- Top platform of a vineyard robot, under its spray tank.
- Datum: midway between two uprights, x rearward.
- Uprights: flanges from y ±88 to ±135; M5 at x ±45 and ±135, y ±99.
- Two 30 mm tank rails above, y ±125: M6 at x -243 and 257.
- Tank peg, 30 mm across: M8 at (-263, 0).
- Two 25 x 1.5 mm straps pass through beside the rails' outer faces (y ±140), at x -295 and 183.
- Stop-button box, 68 mm square, centred at (-48, 215): M4 on 40 x 54 mm.
- Eight M5 lid screws of an enclosure below, at x -116, -11 and 94, y ±104, and at (-152, 0) and (130, 0), must stay reachable.
- Shelter two 102 mm lidars below, centred at (-222, -203) and (206, 203).
- Load: 360 N of liquid plus 80 N, doubled for jolts. 50 a year.

The rails stand almost over the uprights, so most of the load passes straight down, and the deck mainly ties things together. A flat 4 mm plate of 5052 aluminium is enough. It is laser-cut, its edges are broken by 0.3 mm because hands reach past them, and it is powder-coated black.

At 510 mm wide it leaves 6 mm outside the stop-button box and covers both lidars. It is 637 mm long, which puts 11.5 mm of metal in front of the front strap's slots. The corners have a 60 mm radius, so they don't snag shoots.

Four slots of 27 x 5 mm let the straps down close beside the rails. Six 11 mm holes let a key reach the screws underneath at y ±104 with the deck in place. Nothing bears on the middle, so a window of 420 x 176 mm takes out about 0.8 kg and bares the other two screws. It ends 10 mm short of the peg.

The model, in FreeCAD:

```python
"""Deck. z = 0 is its underside; x = 0 lies 8 mm in front of the middle between the uprights. The 0.3 mm edge break isn't drawn."""

import FreeCAD as App
import Part
from FreeCAD import Vector

LEFT, RIGHT = -1, 1
SIDES = (LEFT, RIGHT)
CLEAR = {3: 3.4, 4: 4.5, 5: 5.5, 6: 6.6, 8: 8.4, 10: 10.5}  # clearance hole for each screw
PROFILE = 30
BOX_X = -3
REACH_HOLE = 11
BOX_LID_SCREWS = [(x, side * 104) for side in SIDES for x in (-105, 0, 105)] + [(side * 141, 0) for side in SIDES]
UPRIGHT_X = 8
DECK_SCREWS_X = (-135, 45, -45, 135)
DECK_SCREWS_Y = 99
DECK_T = 4
DECK_X = (-312, 325)
DECK_HALF = 255
DECK_CORNER = 60
DECK_WINDOW = (420, 176)
STOP_BOX_AT = (-40, 215)
STOP_BOX_FEET = (40, 54)
RAIL_Y = 125
RAIL_FEET_X = (-235, 265)
STRAPS_X = (-287, 191)
STRAP_W = 25
PEG_X = -255


def grid(size, centre=(0, 0)):
    return [(centre[0] + i * size[0] / 2, centre[1] + j * size[1] / 2) for i in (-1, 1) for j in (-1, 1)]


def rounded_box(size, radius, centre, z=-1, height=DECK_T + 2):
    """Box centred in x and y, with its upright edges rounded."""
    corner = Vector(centre[0] - size[0] / 2, centre[1] - size[1] / 2, z)
    box = Part.makeBox(size[0], size[1], height, corner)
    return box.makeFillet(radius, [e for e in box.Edges if e.BoundBox.ZLength > height / 2])


def drill(spots, d):
    """Cutters for holes right through."""
    return [Part.makeCylinder(d / 2, DECK_T + 2, Vector(x, y, -1)) for x, y in spots]


DECK_SCREWS = [(UPRIGHT_X + x, side * DECK_SCREWS_Y) for side in SIDES for x in DECK_SCREWS_X]
RIM_SCREWS = [(BOX_X + x, y) for x, y in BOX_LID_SCREWS]
RAIL_FEET = [(x, side * RAIL_Y) for side in SIDES for x in RAIL_FEET_X]
STRAP_Y, STRAP_SLOT = RAIL_Y + PROFILE / 2, (STRAP_W + 2, 5)

deck = rounded_box((DECK_X[1] - DECK_X[0], 2 * DECK_HALF), DECK_CORNER, (sum(DECK_X) / 2, 0), 0, DECK_T)

cutters = [rounded_box(DECK_WINDOW, 25, (-20, 0))]
cutters += [rounded_box(STRAP_SLOT, 1, (x, side * (STRAP_Y + STRAP_SLOT[1] / 2))) for x in STRAPS_X for side in SIDES]
cutters += drill(DECK_SCREWS, CLEAR[5])
cutters += drill(RAIL_FEET, CLEAR[6])
cutters += drill([(PEG_X, 0)], CLEAR[8])
cutters += drill(grid(STOP_BOX_FEET, STOP_BOX_AT), CLEAR[4])
cutters += drill([(x, y) for x, y in RIM_SCREWS if y], REACH_HOLE)  # over the screws of the enclosure's lid

result = deck.cut(cutters)
Part.show(result)
```
